Under the nose of a survey drone, a removable panel closes an opening in the belly and holds a pitot tube, 4 mm in diameter and 70 long, level and pointing straight ahead. Taking y from the nose and z from the ground, the opening is 54 mm wide at y = 31 and 60 at y = 77, the belly's outside falls from about z = 211 to 193 over that length, and the tube's axis lies on the centreline at z = 211 with its tip at y = -7. A ledge 1.35 mm under the outside surrounds the opening, with pilot holes for 2.2 mm tapping screws at x = ±22, y = 37 and x = ±24, y = 71, each in a round pocket 7.6 mm wide and 2.3 deep from the outside; a notch 5.2 mm wide, from y = 25 to 37, lets the tube through belly and ledge; the panel must lie flush in rain and wind at 25 m/s, and 200 a year are required.

A flush panel has to repeat the belly's double curve and carry a tube holder inside, so I sinter it in PA12, outer face down, and paint it.

It is 1.2 mm thick, which leaves 0.15 over the ledge, and has a 0.3 mm gap all round. At each screw a 6.4 mm foot reaches up into the ledge's pocket, so the screw clamps on 2.3 mm of material rather than on the thin plate.

The belly climbs toward the nose while the tube stays level, so the tube leaves the panel at its front edge. Behind that, a 15 mm long holder grows out of the inner face, which it touches over its first 4.5 mm only. Its bore is 4.3 mm, room for adhesive round the 4 mm tube, which can then be lined up before it sets. Tube and panel come off together.

Behind y = 41.5 the holder alone would stand free, at its rear end 4.7 mm above the panel, and a knock on the tube would fall on a short joint in a 1.2 mm plate: so a web 2 mm thick runs from its underside down to the panel, as far back as y = 52. A full round front end would come through the belly, 0.8 mm proud at y = 37 and flush again 2 mm further back: so it is trimmed to the outside there. That leaves 0.25 mm under the bore at y = 37, which the adhesive backs.

CAD program (build123d, mm):

```python
"""Chin panel."""

import functools
import math
from bisect import bisect
from typing import Callable, NamedTuple
from build123d import *

HULL = [  # station y, half width, top, bottom, fullness of the section (2 is an ellipse)
    (0, 10, 250, 230, 2.0), (10, 20, 259, 223, 2.1), (30, 34, 273, 212, 2.4), (70, 51, 287, 195, 2.9),
    (130, 67, 301, 179, 3.4), (210, 79, 311, 169, 3.8), (300, 82, 318, 166, 3.9), (400, 78, 322, 167, 3.9),
    (520, 67, 321, 175, 3.8), (640, 56, 315.5, 186, 3.6), (740, 48, 309, 198, 3.4), (860, 38, 300, 213, 3.1),
    (1010, 27, 291, 231, 2.7), (1120, 23, 287, 240, 2.3), (1202, 21, 286, 244, 2.0)]
HULL_JOINTS = (3, 995, 1202)  # y at the front and rear of the fuselage's two shells, and at the fuselage's rear end
PARTING, HULL_DRAFT = (239.5, 0.016), 1.2  # the plane between the two shells: z at the nose and rise; their draft from it
COVER_T, COVER_GAP, LEDGE_W, LEDGE_T = 1.2, 0.3, 4.5, 1.5
BOSS_D, BOSS_DEPTH, PILOT_D = 7, 8.5, 1.7  # for tapping screws 2.2
LAND = 5
SCREW_SINK, COVER_BOSS = 0.6, 2.3  # depth of a screw's seat, and of the cover's foot under it
COVER_HOLE_D, SCREW_SEAT_D = 2.6, 4.8
BOSS_COLLAR = (10, 3.8)  # backs a thin ledge round the cover's foot: diameter, depth
SEAL_W = 3
SEAL_SQUEEZE = 0.4
CHIN, CHIN_SCREWS = [(27, 31), (30, 77)], [(22, 37), (24, 71)]
PITOT_Z = 211
PITOT_D = 4
BOND = 0.3
PUSHER_Z = 265


def between(rows, at, knots=None):
    """The row at a station, on smooth curves through the given rows that never overshoot them."""
    knots = knots or [r[0] for r in rows]
    k = min(max(bisect(knots, at) - 1, 0), len(rows) - 2)
    step = knots[k + 1] - knots[k]
    t, row = (at - knots[k]) / step, []
    for column in zip(*rows):
        rates = [(b - a) / (q - p) for a, b, p, q in zip(column, column[1:], knots, knots[1:])]
        slopes = [rates[0], *(2 * p * q / (p + q) if p * q > 0 else 0 for p, q in zip(rates, rates[1:])), rates[-1]]
        row.append((1 + 2 * t) * (1 - t) ** 2 * column[k] + t * t * (3 - 2 * t) * column[k + 1]
                   + step * t * (1 - t) * ((1 - t) * slopes[k] - t * slopes[k + 1]))
    return row


def hull_row(y, inset=0.0):
    """Half width, top, bottom and fullness of the fuselage at y, or of a surface so far inside it."""
    knots = [math.sqrt(r[0] + 12) for r in HULL]
    here, ahead, behind = (between(HULL, math.sqrt(y + d + 12), knots) for d in (0, -1, 1))
    width, top, bottom = (here[i] - way * inset * math.hypot(1, (behind[i] - ahead[i]) / 2) for i, way in ((1, 1), (2, 1), (3, -1)))
    outer, inner = (here[1] + (here[2] - here[3]) / 2) / 2, (width + (top - bottom) / 2) / 2
    shoulder = (outer * 0.5 ** (1 / here[4]) - (outer - inner) / math.sqrt(2)) / inner  # the wall is as thick on the diagonals
    return width, top, bottom, -1 / math.log2(shoulder)


def parting_z(y):
    """Height of the fuselage's widest line: on the shells' parting, and behind them rising to PUSHER_Z at the rear end."""
    (z, rise), (_, start, end) = PARTING, HULL_JOINTS
    return z + rise * y + (max(y - start, 0) / (end - start)) ** 2 * (PUSHER_Z - z - rise * end)


def hull_z(x, y, side, inset=0.0):
    """Height of the fuselage's back (side 1) or belly (-1)."""
    width, top, bottom, n = hull_row(y, inset)
    high, up = (top if side > 0 else bottom) - parting_z(y), 0
    for _ in range(5):
        up = high * max(1 - abs(x / (width - math.tan(math.radians(HULL_DRAFT)) * abs(up))) ** n, 0) ** (1 / n)
    return parting_z(y) + up


def hull_points(y, inset, side, count=16):
    """x and z over the back or the belly, from the parting on the left to the right."""
    width, top, bottom, n = hull_row(y, inset)
    high, points = (top if side > 0 else bottom) - parting_z(y), []
    for k in range(count + 1):
        c, s = math.cos(k * math.pi / count), math.sin(k * math.pi / count) * (k < count)
        r = (abs(c) ** n + s ** n) ** (-1 / n)
        points.append(((width - math.tan(math.radians(HULL_DRAFT)) * abs(high) * r * s) * r * c, parting_z(y) + high * r * s))
    return points


def hull_edge(y, inset, side):
    points = [Vector(x, y, z) for x, z in hull_points(y, inset, side)]
    pace = (points[8].Z - points[0].Z) * math.pi / 16
    lean = -math.tan(math.radians(HULL_DRAFT)) * abs(pace)
    return Edge.make_spline(points, [Vector(lean, 0, pace), Vector(lean, 0, -pace)], parameters=list(range(17)), scale=False)


def hull_stations(y0, y1):
    a, b = math.sqrt(y0 + 12), math.sqrt(y1 + 12)
    count = max(round((b - a) / 0.6), 5)
    return [(a + (b - a) * k / count) ** 2 - 12 for k in range(count + 1)]


@functools.cache
def hull(y0, y1, inset=0.0):
    """The fuselage between two stations."""
    return Solid.make_loft([Wire([hull_edge(y, inset, 1), hull_edge(y, inset, -1).reversed()]) for y in hull_stations(y0, y1)])


def rod(a, b, d):
    return Solid.make_cylinder(d / 2, (Vector(b) - Vector(a)).length, Plane(a, z_dir=Vector(b) - Vector(a)))


def peg(plane, z0, z1, d, x=0, y=0):
    """A cylinder square to a plane."""
    return rod(plane.from_local_coords((x, y, z0)), plane.from_local_coords((x, y, z1)), d)


def across(half):
    """An outline or pattern from its left half."""
    return [*half, *((-x, y) for x, y in reversed(half))]


def within(plane, x=0, y=0, z=0, over=False):
    """A place given in another's frame; over turns it upside down."""
    return Plane(plane.from_local_coords((x, y, z)), plane.x_dir, plane.z_dir * (-1 if over else 1))


def on_skin(height, x, y, side):
    """The plane that touches a skin at x, y: z points out, x forward."""
    normal = Vector(height(x - 0.5, y, side) - height(x + 0.5, y, side), height(x, y - 0.5, side) - height(x, y + 0.5, side), 1) * side
    return Plane((x, y, height(x, y, side)), Vector(-side, 0, 0).cross(normal) * -1, normal)


def prism(corners, grow, z0, z1, radius=3):
    """An upright prism on an outline that is grown or shrunk, with round corners."""
    outline = Wire.make_polygon([(x, y, z0) for x, y in corners]).offset_2d(grow - radius, kind=Kind.INTERSECTION).offset_2d(radius)
    return Solid.extrude(Face(outline), (0, 0, z1 - z0))


class Cover(NamedTuple):
    """A flush cover, and the opening with ledge and bosses that takes it."""
    outline: list
    screws: list
    side: int
    height: Callable
    skin: Callable
    z: tuple
    bed: float = 0.15  # room between cover and ledge
    sink: float = SCREW_SINK

    def seats(self):
        return [on_skin(self.height, x, y, self.side) for x, y in self.screws]

    def screw_places(self):
        return [within(s, z=-self.sink) for s in self.seats()]

    def surround(self, more=0.0):
        return prism(self.outline, LAND + more, self.z[0] - more, self.z[1] + more)

    def window(self):
        return prism(self.outline, 0, *self.z)

    def ledge(self):
        return self.surround(0.5) - self.skin(COVER_T + self.bed + LEDGE_T)

    def opening(self):
        return prism(self.outline, -LEDGE_W, *self.z)

    def bosses(self):
        return [peg(s, -BOSS_DEPTH, 2, BOSS_D) for s in self.seats()]

    def collars(self):
        return [peg(s, -BOSS_COLLAR[1], 2, BOSS_COLLAR[0]) for s in self.seats()]

    def collared_bosses(self):
        return [boss.fuse(ring) for boss, ring in zip(self.bosses(), self.collars())]

    def rebate(self):
        return self.window() - self.skin(COVER_T + self.bed)

    def seal(self):
        ring = prism(self.outline, -COVER_GAP, *self.z) - prism(self.outline, -COVER_GAP - SEAL_W, self.z[0] - 1, self.z[1] + 1)
        tape = (ring - self.skin(COVER_T + self.bed)) & self.skin(COVER_T - SEAL_SQUEEZE)
        return tape.cut(*(peg(s, -5, 1, BOSS_D - 0.2) for s in self.seats()))

    def boss_seats(self):
        return [peg(s, -COVER_BOSS, 1, BOSS_D + 0.6) for s in self.seats()]

    def pilots(self):
        return [peg(s, 0.6 - BOSS_DEPTH, 0, PILOT_D) for s in self.seats()]

    def seating(self):
        """What is cut out of the ledge for the cover and its screws."""
        return [self.rebate(), *self.boss_seats(), *self.pilots()]

    def plate(self, *pads):
        """The cover itself, with whatever stands on its inner face."""
        feet = [peg(s, -COVER_BOSS, 2, BOSS_D - 0.6) for s in self.seats()]
        hollow = self.skin(COVER_T).cut(*feet, *pads)
        return (self.skin(0) & prism(self.outline, -COVER_GAP, *self.z)) - hollow

    def screw_holes(self):
        return [peg(s, -3, 1, COVER_HOLE_D).fuse(peg(s, -self.sink, 2, SCREW_SEAT_D)) for s in self.seats()]


def hull_cover(half, screws, side, z, **more):
    y0, y1 = half[0][1] - 9, half[-1][1] + 9
    return Cover(across(half), across(screws), side, hull_z, functools.partial(hull, y0, y1), z, **more)


chin = hull_cover(CHIN, CHIN_SCREWS, -1, (185, 232), sink=0.05)

with BuildPart() as panel:
    holder = rod((0, 37, PITOT_Z), (0, 52, PITOT_Z), PITOT_D + 2.4)  # of the pitot tube
    web = Solid.make_box(2, 12, 12, Plane((-1, 40, PITOT_Z - 12)))  # from the holder down to the panel
    add(chin.plate(holder, web))  # both end flush with the outside
    add([*chin.screw_holes(), rod((0, 20, PITOT_Z), (0, 60, PITOT_Z), PITOT_D + BOND)], mode=Mode.SUBTRACT)

result = panel.part
```
